A small servo's aluminium case needs its underside closed, with the circuit board held in place; 10,000 covers are needed a year. Measured from the centre of the case's lower face, the case is 35 × 15.1 mm with 0.75 mm corner bevels and has a recess 33.3 × 13.4 mm, 0.6 mm deep. The board, 0.8 mm thick and 13.2 mm wide, lies against the recess's floor from x = −15.2 to 11.4, over a 24 × 10 × 1 mm foam pad that must press it up. From x = −15.2 to −13.1 the board is only 6.2 mm wide, to pass between two screws. Four 1.6 mm screws with heads 2.8 mm across and 0.8 mm high come from below at 30.8 × 10.9 mm and pull with about 60 N each. A rubber lead grommet, 6.2 mm wide inside the wall at x = −17.5, must be squeezed flush with the case's face. No more than 2.5 mm is free below the case, and the heads may not stand out.

The cover has to clamp, locate and insulate within 2.5 mm, so one moulding in glass-filled nylon does all three. It stands 1.8 mm below the case, with a 0.9 mm floor.

A lip of 33.1 × 13.2 mm rises 0.6 mm at the two ends and lands on the recess's floor beside the screws. Along the middle it is cut away, leaving a ledge 0.15 mm under the board's long edges. The board can't drop out, and it doesn't hold the cover off the case. 0.8 mm board is commonly sold to ±10%, and one that is 0.08 mm over would stand 0.03 mm into a ledge set only 0.05 mm under the board; this one it clears by 0.07 mm. The tray leaves 0.7 mm under the board, which squeezes the 1 mm pad by 0.3 mm.

Both ends have a 6.4 mm gap in the lip for the grommet, so the cover fits either way round. The screw heads sit in counterbores 0.85 mm deep, 0.05 mm below the surface. That leaves 0.95 mm of nylon under each head, where 60 N on 3.6 mm² is 17 MPa.

CAD program (CadQuery, mm):

```python
"""Bottom cover. z = 0 is its underside; the case's lower face is at z = 1.8."""

import cadquery as cq

LENGTH = 35
WIDTH = 15.1
CORNER_BEVEL = 0.75
LOW_SEAM_Z = 1.8
SMALL_LEAD_IN = 0.2
INSIDE_ROUND = 0.3
EDGE_ROUND = 0.5
REBATE_PLAY = 0.1
LOW_REBATE = 0.6
RIM_WALL = 0.9
RIB = 0.8
LIP_PLAY = 0.05
FLOOR = 0.9
SCREW_PITCH_X, SCREW_PITCH_Y = 30.8, 10.9
SCREW_HOLE_D, SCREW_SINK_D, SCREW_SINK_DEPTH, SCREW_NOTCH_R, SCREW_SEAT_R = 1.8, 3, 0.85, 1, 2.1
BOARD_T = 0.8
BOARD_PLAY = 0.15  # the ledge clears a board that is 10% over its thickness
BOARD_BED_LENGTH, BOARD_BED_WIDTH = 27, 13.6  # the bottom cover's ledge under the board's long edges
NOTCH_WIDTH = 5.2
GROMMET_LIP = 0.5
BOARD_Z = LOW_SEAM_Z + LOW_REBATE - BOARD_T
LIP_LENGTH, LIP_WIDTH = LENGTH - 2 * (RIM_WALL + LIP_PLAY), WIDTH - 2 * (RIM_WALL + LIP_PLAY)
SCREW_PLACES = [(i * SCREW_PITCH_X / 2, j * SCREW_PITCH_Y / 2) for i in (-1, 1) for j in (-1, 1)]


def screw_corners(radius, z, height):
    """The four corners of the case, each rounded about its screw."""
    reach = 3
    return (
        cq.Workplane("XY", origin=(0, 0, z))
        .rarray(SCREW_PITCH_X + 2 * (reach - radius), SCREW_PITCH_Y + 2 * (reach - radius), 2, 2)
        .rect(2 * reach, 2 * reach)
        .extrude(height)
        .edges("|Z")
        .fillet(radius)
    )


def lip(z, height, inset=0, notch_radius=SCREW_NOTCH_R):
    """What enters a rebate of the middle case, notched for the screws."""
    return (
        cq.Workplane("XY", origin=(0, 0, z))
        .rect(LIP_LENGTH - 2 * inset, LIP_WIDTH - 2 * inset)
        .extrude(height)
        .cut(screw_corners(notch_radius, z, height))
    )


cover = (
    cq.Workplane("XY")
    .rect(LENGTH, WIDTH)
    .extrude(LOW_SEAM_Z)
    .edges("|Z")
    .chamfer(CORNER_BEVEL)
    .faces("<Z")
    .edges()
    .fillet(EDGE_ROUND)
)

# a lip lands on the rebate's floor round each screw; both ends are alike
cover = cover.union(lip(LOW_SEAM_Z, LOW_REBATE)).faces(">Z").edges().chamfer(SMALL_LEAD_IN)
cover = cover.cut(lip(LOW_SEAM_Z, LOW_REBATE, RIB, SCREW_NOTCH_R + RIB))
cover = cover.cut(
    cq.Workplane("XY", origin=(0, 0, LOW_SEAM_Z))
    .rect(LENGTH, NOTCH_WIDTH + 2 * (GROMMET_LIP + REBATE_PLAY))
    .extrude(LOW_REBATE)
)

# the ledge shuts the board into the rebate
cover = cover.cut(
    cq.Workplane("XY", origin=(0, 0, BOARD_Z - BOARD_PLAY))
    .rect(BOARD_BED_LENGTH, BOARD_BED_WIDTH)
    .extrude(LOW_SEAM_Z)
)

# tray
cover = (
    cover.cut(lip(FLOOR, LOW_SEAM_Z - FLOOR, RIB, SCREW_SEAT_R))
    .edges()
    .filter(lambda e: abs(e.Center().z - FLOOR) < 1e-4)
    .fillet(INSIDE_ROUND)
)

cover = (
    cover.faces("<Z")
    .workplane(origin=(0, 0, 0))
    .pushPoints(SCREW_PLACES)
    .cboreHole(SCREW_HOLE_D, SCREW_SINK_D, SCREW_SINK_DEPTH)
)

result = cover
```
